Each drive wheel of a warehouse robot hangs under a sprung carrier; we need 1,200 carriers a year. Datum: the motor's axis, at the middle of its clamped length; x toward the wheel, y along travel, z up.

- Motor axle: 16 mm, fixed, clamped from x = -16 to 16. A cap below holds it with four M6 screws at (±8, ±14). Brake and wheel begin at x = 16.5.
- Guide rods: two, upright, 16 mm g6, tapped M8 in the end, at (2, ±106).
- Springs: 25 mm outside, round the rods, 42 mm long as fitted under the chassis plate at z = 40.
- Buffers: two, 8 mm high on M6 studs, at (0, ±36). They touch the plate after 12 mm of rise.

On a hump the tyre, centred at x = 55, takes 800 N upward, and each spring then pushes with 137 N. The floor is dusty.

The heights settle the shape. Buffers need a top face at 40 - 12 - 8 = 20 mm, while the springs need seats at 40 - 42 = -2 mm. So the bar steps down 22 mm at both ends and stays 20 mm thick throughout.

The axle lies in a half-round seat in the underside, and the cap closes it from below. That leaves 12 x 32 mm of metal over the axle. On the hump, springs and buffers bend it there with 137 x 106 + 263 x 36 = 24 N m, or 31 MPa, and the tyre's offset from the rods twists it with 21 N m on each side. Both are low for 6061-T6.

The rods must stand parallel or they bind, so I mill the piece from solid and bore both seats in one set-up. Each seat is 14 mm deep with a 0.5 mm lead-in, over a 6 mm floor through which an M8 screw pulls the rod down. The M6 threads go right through. Anodising protects the surface, with the fits masked.

The model, in build123d:

```python
"""Wheel carrier. The same on both sides, with the wheel at +x. The origin lies on the motor's axis."""

import functools
import math
from build123d import *

AXLE_D = 16
CARRIER_X = 145
CARRIER_W = 32
CARRIER_T = 20
CARRIER_R = 10
CRANK_Y, CRANK_ANGLE, CRANK_DROP = 56, 55, 22  # both ends step down to make room for the springs
GUIDE_X = 147
GUIDE_Y = 106
ROD_SEAT_D = 16
ROD_SUNK = 14
BLOCK_R = 3
CAP_HOLES = (16, 28)
BUFFER_Y = 36
LEAD_IN = 0.5
ROD_X, CARRIER_END_Y = GUIDE_X - CARRIER_X, GUIDE_Y + CARRIER_W / 2
SEAT_Z = CARRIER_T - CRANK_DROP  # the springs' seats, from the axle
CLEAR = {3: 3.4, 4: 4.5, 5: 5.5, 6: 6.6, 8: 9}  # ISO 273 clearance holes
SIDES = (1, -1)


def grid(size, x=0, y=0):
    """The four corners of a hole pattern about (x, y)."""
    return [(x + i * size[0] / 2, y + j * size[1] / 2) for i in SIDES for j in SIDES]


def folded(points, t, r):
    """Section of a folded strip: one face runs through the points, the metal lies to its left, r is the inside radius."""
    corners = [Vector(p) for p in points]
    ways = [(b - a).normalized() for a, b in zip(corners, corners[1:])]
    edges, ends = [], []
    for shift in (0, t):
        left = [Vector(-w.Y, w.X) * shift for w in ways]
        first = at = corners[0] + left[0]
        for k, (a, b) in enumerate(zip(ways, ways[1:])):
            turn = math.atan2(a.cross(b).Z, a.dot(b))
            back = (r + t if turn > 0 else r) * math.tan(abs(turn) / 2)
            start, end = corners[k + 1] - a * back + left[k], corners[k + 1] + b * back + left[k + 1]
            edges += [Edge.make_line(at, start), Edge.make_tangent_arc(start, a, end)]
            at = end
        edges.append(Edge.make_line(at, corners[-1] + left[-1]))
        ends.append((first, corners[-1] + left[-1]))
    return Face(Wire.combine(edges + [Edge.make_line(a, b) for a, b in zip(*ends)])[0])


CARRIER_HOLES = grid(CAP_HOLES) + [(0, s * BUFFER_Y) for s in SIDES]
ROD_SEATS = [(ROD_X, s * GUIDE_Y) for s in SIDES]


@functools.cache
def carrier_profile():
    """The wheel carrier from the side, about the motor's axis: a bar that is cranked down at both ends."""
    foot = CRANK_Y + CRANK_DROP / math.tan(math.radians(CRANK_ANGLE))
    half = [(CRANK_Y, 0), (foot, -CRANK_DROP), (CARRIER_END_Y, -CRANK_DROP)]
    with BuildSketch() as profile:
        add(folded([(-y, z) for y, z in reversed(half)] + half, CARRIER_T, CARRIER_R))
        ends = vertices().group_by(Axis.X)
        fillet(ends[0] + ends[-1], BLOCK_R / 2)
    return profile.face()


with BuildPart() as carrier:
    with BuildSketch(Plane.YZ):
        add(carrier_profile())
        Circle(AXLE_D / 2, mode=Mode.SUBTRACT)
    extrude(amount=CARRIER_W / 2, both=True)
    with Locations(*[(x, y, SEAT_Z) for x, y in ROD_SEATS]):
        CounterBoreHole(CLEAR[8] / 2, ROD_SEAT_D / 2, ROD_SUNK)
    mouths = carrier.edges().filter_by(GeomType.CIRCLE).filter_by_position(Axis.Z, SEAT_Z - 0.01, SEAT_Z + 0.01)
    chamfer(mouths.filter_by(lambda e: abs(e.radius - ROD_SEAT_D / 2) < 0.01), LEAD_IN)
    with Locations(*[(x, y, CARRIER_T) for x, y in CARRIER_HOLES]):
        Hole(6 / 2, CARRIER_T)  # M6

result = carrier.part
```
